Right foot of a 295 g biped that walks slowly on a desk, leaning over one foot while it swings the other. Measure from the point below the crossing of the ankle's axes (mm).

- It carries the ankle roll servo's box: from 12 inward to 23 outward, from 7.8 ahead to 8.2 behind, underside at most 5 above the floor.
- Each end of the box has two pilots, 5.65 behind and 1.85 ahead, 3.45 above its underside, for M2 × 5 screws.
- On this foot alone, the weight (2.9 N) falls about 6.5 inward.
- Standing, the robot must not tip at 10°. Its weight acts about 100 up, near the ankle axis.
- The other foot is close: stay within 18 inward. Outward, stay within 38.
- Grip tape goes underneath, so the underside must be flat.
- Keep it light, as it is swung at every step. One a year.

Tipping by 10° moves the weight 100 × tan 10° = 18 mm. The heel is 27 mm behind the ankle and the toe 42 mm ahead, so tipping backward, the weaker way, starts near 15°. The inner edge is at 15.5 mm, which keeps the weight 9 mm inside it on one foot; the outer edge is at 31.5 mm.

The plate is 3 mm thick. A window of 23 × 48 mm saves 1,083 mm² × 3 mm × 1.24 g/cm³ = 4 g. It runs on under the servo's box, which still has 4.8 mm of flat seat at each end.

Two lugs 6.5 mm high stand at the box's ends with 0.15 mm of play. Each takes two screws, with the heads sunk so that they bear 1.6 mm from the box and 3.4 mm of thread engages.

PLA, printed sole down: the underside comes out flat for the tape, and the lugs rise without support.

The model, in FreeCAD:

```python
"""Foot right."""

import FreeCAD as App
import Part
from FreeCAD import Vector

CLEAR = 2.3
HEAD_ROOM = 4.2
FIT = 0.3
END_PLAY = 0.7                  # between bearing and link: the axle slides in the inner ring, and takes up a taller servo and the prints' error
BOX_NEAR, BOX_FAR, BOX_W = 12, 23, 14.4
HOLE_PITCH, HOLE_MID = 7.5, 8.2     # the square of four holes in each end, and its height over the servo's back
LEAD_ROOM = 1.5
PLATE_T = 1.6
BOSS_H = 1.5
LAP_T = 1.6
IDLE_BRACKET_T = 2
IDLE_Z = -(LEAD_ROOM + PLATE_T + BOSS_H + END_PLAY)
FOOT_T = 3
FOOT_IN, FOOT_OUT, FOOT_L, FOOT_MID, FOOT_R = 15.5, 31.5, 69, -7.5, 6   # from the ankle's axes
WINDOW_W, WINDOW_L, WINDOW_R = 23, 48, 5
LUG_T, LUG_L, LUG_H = 2.5, 14, 6.5
ROLL_Y = IDLE_BRACKET_T - LAP_T - BOX_NEAR - IDLE_Z     # backs of the roll servos, from the pitch axis next to them
X = Vector(1, 0, 0)


def span(x, y, z):
    """A block between two values on each axis."""
    size = [abs(b - a) for a, b in (x, y, z)]
    return Part.makeBox(*size, Vector(min(x), min(y), min(z)))


def bore(at, way, d, depth):
    """A flat-bottomed hole from a point on a face."""
    return Part.makeCylinder(d / 2, depth, at, way)


def rounded_plate(x, y, width, length, r):
    """A plate of the foot's thickness with round corners, centred on x, y."""
    plate = span((x - width / 2, x + width / 2), (y - length / 2, y + length / 2), (0, FOOT_T))
    corners = [e for e in plate.Edges if abs(e.CenterOfMass.z - FOOT_T / 2) < 0.01]
    return plate.makeFillet(r, corners)


def foot_plate():
    """Origin under the crossing of the ankle's axes."""
    outer = rounded_plate((FOOT_OUT - FOOT_IN) / 2, FOOT_MID, FOOT_IN + FOOT_OUT, FOOT_L, FOOT_R)
    window = rounded_plate((BOX_FAR - BOX_NEAR) / 2, FOOT_MID, WINDOW_W, WINDOW_L, WINDOW_R)
    return outer.cut(window)


def make_foot_left():
    lug_y, screws_z = ROLL_Y + HOLE_MID, FOOT_T + (BOX_W - HOLE_PITCH) / 2
    foot = foot_plate()
    foot = foot.makeFillet(1.2, [e for e in foot.Edges if e.CenterOfMass.z > FOOT_T - 0.01])
    for x, way in ((-BOX_NEAR, -1), (BOX_FAR, 1)):
        lug = span((x + way * FIT / 2, x + way * LUG_T), (lug_y - LUG_L / 2, lug_y + LUG_L / 2), (FOOT_T, FOOT_T + LUG_H))
        for side in (1, -1):
            y = lug_y + side * HOLE_PITCH / 2
            lug = lug.cut(bore(Vector(x, y, screws_z), X * way, CLEAR, LUG_T))
            lug = lug.cut(bore(Vector(x + way * LAP_T, y, screws_z), X * way, HEAD_ROOM, LUG_T))
        foot = foot.fuse(lug)
    foot = foot.removeSplitter()
    return foot.makeChamfer(0.4, [e for e in foot.Edges if e.CenterOfMass.z > FOOT_T + LUG_H - 0.01])


left = make_foot_left()
result = left.mirror(Vector(0, 0, 0), X)
Part.show(result)
```
